A small carrier robot has a floor plate and an upper plate, which must be held apart and tied together between its corners. Design the piece that does this; 240 are needed a year.
- The plates' facing surfaces are 163 mm apart.
- The floor has two M4 threads 144 mm apart. The upper plate has two countersunk M4 holes 90 mm apart, on the same centre and in the same vertical plane.
- The lower screws are driven from above before the upper plate goes on. The upper screws come down through that plate, and nobody can reach under them.
- Cables need an opening 100 mm wide, from 15 to 135 mm above the floor.
- Room: 200 mm wide; from the plane of the screws, 20 mm to one side and 12 mm to the other.
- Worst load: 690 N down on one piece. Dry interior.

The piece is a channel: a web with a flange at each end, laser cut and folded from 2 mm 5052 sheet. It is 163 mm high and 180 mm wide. The 24 mm flanges put the screws 14 mm from the web's outer face and end 10 mm beyond them, inside the room on both sides.

A 130 × 130 mm window with 20 mm corners passes the cables. It leaves a 25 mm strip on each side. Together they have 100 mm², so 690 N gives 7 MPa. Buckling matters more: taken as pinned over the window's 130 mm, the two strips hold about 1.36 kN, twice the load.

The lower flange has 4.5 mm holes. Right above them the upper flange has 9 mm holes, which let a 7 mm screw head and its key through. The upper screws need captive threads, so that flange also has two 5.4 mm holes for M4 clinch nuts.

CAD program (CadQuery, mm):

```python
"""Frame post."""

import cadquery as cq

CLEAR = {2: 2.2, 3: 3.4, 4: 4.5, 5: 5.5, 6: 6.6, 8: 9}
CLINCH = {3: (4.2, 6.3, 1.5), 4: (5.4, 7.9, 2)}  # hole, body diameter, body height
SHEET = 2  # the usual aluminium sheet; folds have an inside radius of one thickness
DECK_TOP = 452
DECK_T = 3
DECK_Z = DECK_TOP - DECK_T
PLATE_T = 6
BASE_Z = 274
BASE_TOP, TOP_Z = BASE_Z + PLATE_T, DECK_Z - PLATE_T
FRAME_H = TOP_Z - BASE_TOP
POST_W, POST_FLANGE, POST_HOLE, POST_FOOT_Y, POST_HEAD_Y, POST_WINDOW = 180, 24, 14, 72, 45, (130, 130)

inside = (
    cq.Workplane("XY")
    .box(POST_FLANGE - SHEET, POST_W, FRAME_H - 2 * SHEET, centered=(False, True, False))
    .edges("|Y and <X")
    .fillet(SHEET)
    .translate((SHEET, 0, SHEET))
)
window = (
    cq.Workplane("YZ", origin=(0, 0, FRAME_H / 2 - 4))
    .rect(*POST_WINDOW)
    .extrude(SHEET)
    .edges("|X")
    .fillet(20)
)
post = (
    cq.Workplane("XY")
    .box(POST_FLANGE, POST_W, FRAME_H, centered=(False, True, False))
    .edges("|Y and <X")
    .fillet(2 * SHEET)
    .cut(inside)
    .cut(window)
)
for z, y, d in ((SHEET, POST_FOOT_Y, CLEAR[4]), (FRAME_H, POST_HEAD_Y, CLINCH[4][0]), (FRAME_H, POST_FOOT_Y, 9)):  # the last lets the driver through
    holes = cq.Workplane("XY", origin=(POST_HOLE, 0, z)).pushPoints([(0, y), (0, -y)]).circle(d / 2).extrude(-SHEET)
    post = post.cut(holes)

result = post
```
